Please design the small gear between a bought gearmotor and the spindle gear of a welding table.

The spindle gear has 70 teeth of module 2, pressure angle 20°, 18 mm wide, with its axis 88 mm away. From that gear's mid-plane, positive away from the motor, two ball bearings 25 × 37 × 7 mm lie at −19 to −12 and at +11 to +18. They carry your part, because the gearhead's shaft must see torque only. That shaft is 14.97 mm across with a 5 × 5 mm key, 25 long, standing 2 mm out of it; it comes in from the motor side as far as +11 and has to slide out when the motor is changed.

Torque is 20 N m, either way and reversing, at up to 19 rpm, in packed grease. The outer rings slide in their housings, so the inner rings may sit tight. One per machine, 300 machines.

Centres of 88 mm with 70 teeth of module 2 leave 18 teeth, just enough to avoid undercut. The teeth are 20 mm wide, so the 18 mm gear stays covered if either sits slightly off.

At 20 N m the tooth force is 20 / 0.018 = 1.1 kN, about 100 MPa of root bending over the gear's width. These teeth meet the load nearly four times as often as the gear's, so the pinion is 42CrMo4, hobbed and then hardened.

Teeth, shoulders and journals are one piece, 37 mm long. The journals are ground to 25.012 mm for a press fit, against 28 mm shoulders that keep the bearings off the teeth. Each bearing takes roughly 0.6 kN.

The bore is 15.03 mm and runs right through with a broached keyway, so the motor's shaft slides in and out. From the keyway's corners to the tooth roots there is 5.4 mm of steel, and 2.4 mm remains under the bearings. Chamfers at both ends of the bore lead the shaft in.

CAD program (build123d, mm):

```python
"""Pinion, about Z, which points away from the motor; the spindle gear's mid-plane lies at z = -4."""

from math import acos, cos, pi, radians, sin, tan
from build123d import *

SLIP = 0.03
JOINT_THIN = -17
COVER_T = 6
OUTPUT_D = 15
OUTPUT_KEY = (5, 5, 25, 3)
MODULE = 2
PINION_TEETH = 18
GEAR_BACKLASH = 0.08
PINION_Z, PINION_B, PINION_SHOULDER = -14, 20, 28
PINION_BEARING, PINION_BEARING_Z = (25, 37, 7), (JOINT_THIN - COVER_T, 7)  # two 6805 take the teeth's side load off the gearhead
PINION_JOURNAL = PINION_BEARING[0] + 0.012
KEY_TOP_PLAY = 0.3


def half_section(*corners):
    """The half section of a round piece about Z. A corner is (diameter, z) or (diameter, z, chamfer)."""
    with BuildSketch() as flat:
        Polygon(*[(corner[0] / 2, corner[1]) for corner in corners], align=None)
        for d, z, *size in corners:
            if size:
                chamfer(flat.vertices().sort_by_distance((d / 2, z, 0))[0], size[0])
    return Plane.XZ * flat.sketch


def keyway_top(bore, key):
    return bore / 2 - key[3] + key[1] + KEY_TOP_PLAY


def gear_outline(module, teeth, backlash):
    """Involute teeth of 20 degrees, one of them on +X."""
    pitch, pressure = module * teeth / 2, radians(20)
    base, tip, root = pitch * cos(pressure), pitch + module, pitch - 1.25 * module
    half_tooth = (pi * module / 2 - backlash) / 2 / pitch + tan(pressure) - pressure
    start = max(base, root)
    flank = [(r, half_tooth - tan(acos(base / r)) + acos(base / r)) for r in (start + (tip - start) * k / 4 for k in range(5))]
    with BuildSketch() as outline:
        with BuildLine():
            for k in range(teeth):
                def at(r, angle):
                    return r * cos(angle + 2 * pi * k / teeth), r * sin(angle + 2 * pi * k / teeth)
                for way in (-1, 1):
                    Spline(*[at(r, way * angle) for r, angle in flank])
                    if start > root:
                        Line(at(root, way * flank[0][1]), at(start, way * flank[0][1]))
                ThreePointArc(at(tip, -flank[-1][1]), at(tip, 0), at(tip, flank[-1][1]))
                ThreePointArc(at(root, flank[0][1]), at(root, pi / teeth), at(root, 2 * pi / teeth - flank[0][1]))
        make_face()
    return outline.sketch


def keyed_bore(bore, key, start, end):
    with BuildPart() as part:
        revolve(half_section((0, start), (bore + 1, start), (bore, start + 0.5), (bore, end - 0.5), (bore + 1, end), (0, end)), Axis.Z)
        with Locations((0, 0, start)):
            Box(keyway_top(round(bore), key), key[0], end - start, align=(Align.MIN, Align.CENTER, Align.MIN))
    return part.part


PINION_BORE = OUTPUT_D + SLIP
PINION_FROM, PINION_TO = PINION_BEARING_Z[0], PINION_BEARING_Z[1] + PINION_BEARING[2]


def pinion_blank(rim, bore, stock=0):
    """The pinion before its teeth, with stock on the journals for grinding."""
    journal, edge, rear, front, top = PINION_JOURNAL + stock, 0.5 + stock / 2, PINION_FROM + PINION_BEARING[2], PINION_BEARING_Z[1], PINION_Z + PINION_B
    lead_in = 0.5 + (PINION_BORE - bore) / 2
    return half_section((bore, PINION_FROM, lead_in), (journal, PINION_FROM, edge), (journal, rear), (PINION_SHOULDER, rear), (PINION_SHOULDER, PINION_Z), (rim, PINION_Z),
                        (rim, top), (PINION_SHOULDER, top), (PINION_SHOULDER, front), (journal, front), (journal, PINION_TO, edge), (bore, PINION_TO, lead_in))


def at(place, x=0, y=0, z=0):
    return [round(value, 2) for value in (place * Pos(x, y, z)).position]


with BuildPart() as part:
    extrude(Pos(0, 0, PINION_Z) * gear_outline(MODULE, PINION_TEETH, GEAR_BACKLASH), PINION_B, dir=(0, 0, 1))
    revolve(pinion_blank(PINION_SHOULDER + 1, PINION_BORE), Axis.Z)
    add(keyed_bore(PINION_BORE, OUTPUT_KEY, PINION_FROM, PINION_TO), mode=Mode.SUBTRACT)

result = part.part
```
